Line and neutral each need a pin at the supply end of a 16 A cord, so 400,000 are wanted a year. The outlet takes a section of 5 x 2 mm and grips it with sprung contacts. From the rim of the rigid shroud round the pins, the tip must lie 5.5 mm back, so that a longer earth pin makes first. The shroud's floor has a slot of 5.15 x 2.15 mm from 19.5 to 21 mm and a round seat, 5.75 mm across, from 21 to 23 mm, entered from the cord's side.

Behind the floor the pin must join a 12 AWG conductor with a strand bundle 2.4 mm across, and soft plastic then encloses the joint. Withdrawal pulls with up to 20 N toward the tip, and the pin runs at up to 70 °C.

I cold form the pin in C260 brass and nickel plate it. Turned from 5.8 mm bar, more than half the metal would become chips, and a barrel folded from 2 mm strip would be too thick to crimp well.

The shank is 5 x 2 mm. Its tip is bevelled at 20° on all four sides over 1.8 mm, leaving a land 0.7 mm thick that finds the outlet's contacts. A 5.8 mm collar, 2 mm long, presses into the seat 0.05 mm tight, and its front face takes the 20 N.

The barrel is 4.2 mm outside with a 2.7 mm bore, which accepts the strands easily. Annealed and crimped, it becomes a hexagon 3.55 mm across flats round 1.9 mm of copper. Its metal section stays at 8.1 mm², so the barrel is reshaped and not stretched. A 1 mm cross hole at the bore's end shows that the strands are home and drains the plating bath.

CAD program (OpenSCAD, mm):

```openscad
// Blade.

$fn = 96;

BLADE_T = 2;
BLADE_W = 5;
BLADE_TIP = 5.5;
CRIMP_D = 1.9;  // a crimp squeezes the 3.3 mm2 of copper by 14%
CRIMP_L = 5.5;
BRUSH_L = 1;
SHROUD_L = 21;
FLOOR_END = 23;
BEVEL_L = 1.8;
BEVEL = 20;
TIP_CUT = BEVEL_L * tan(BEVEL);
COLLAR_OVER = 0.8;
BARREL_D = 4.2;
BARREL_BORE = 2.7;
SIGHT_D = 1;
CRIMP_AF = 3.55;
BARREL_Z = 24.5;
PUNCH_POINT = 120;

end = BARREL_Z + BRUSH_L;
bore = BARREL_BORE / 2;
eps = 0.01;

module level(z) {
    translate([0, 0, z]) children();
}

module blade() {
    intersection() {
        rotate([90, 0, 90])
            linear_extrude(BLADE_W, center = true)
                polygon([
                    [-BLADE_T / 2 + TIP_CUT, BLADE_TIP],
                    [BLADE_T / 2 - TIP_CUT, BLADE_TIP],
                    [BLADE_T / 2, BLADE_TIP + BEVEL_L],
                    [BLADE_T / 2, SHROUD_L],
                    [-BLADE_T / 2, SHROUD_L],
                    [-BLADE_T / 2, BLADE_TIP + BEVEL_L],
                ]);

        // a cone bevels the narrow sides
        level(BLADE_TIP)
            cylinder(
                h = SHROUD_L,
                r1 = BLADE_W / 2 - TIP_CUT,
                r2 = BLADE_W / 2 - TIP_CUT + SHROUD_L * tan(BEVEL)
            );
    }
}

module collar() {
    level(SHROUD_L) cylinder(h = FLOOR_END - SHROUD_L, d = BLADE_W + COLLAR_OVER);
}

// crimp barrel
module barrel() {
    level(FLOOR_END) cylinder(h = end - FLOOR_END, d = BARREL_D);
}

// bore
module drill() {
    point = bore / tan(PUNCH_POINT / 2);
    rotate_extrude()
        polygon([
            [0, BARREL_Z - point],
            [bore, BARREL_Z],
            [bore, end + eps],
            [0, end + eps],
        ]);
}

// shows that the strands are home, and drains the plating bath
module sight() {
    level(BARREL_Z)
        rotate([90, 0, 0])
            cylinder(h = 2 * BARREL_D, d = SIGHT_D, center = true);
}

module crimp() {
    level(end)
        linear_extrude(CRIMP_L)
            difference() {
                circle(d = CRIMP_AF / cos(30), $fn = 6);
                circle(d = CRIMP_D);
            }
}

union() {
    difference() {
        union() {
            blade();
            collar();
            barrel();
        }
        drill();
        sight();
    }
    crimp();
}
```
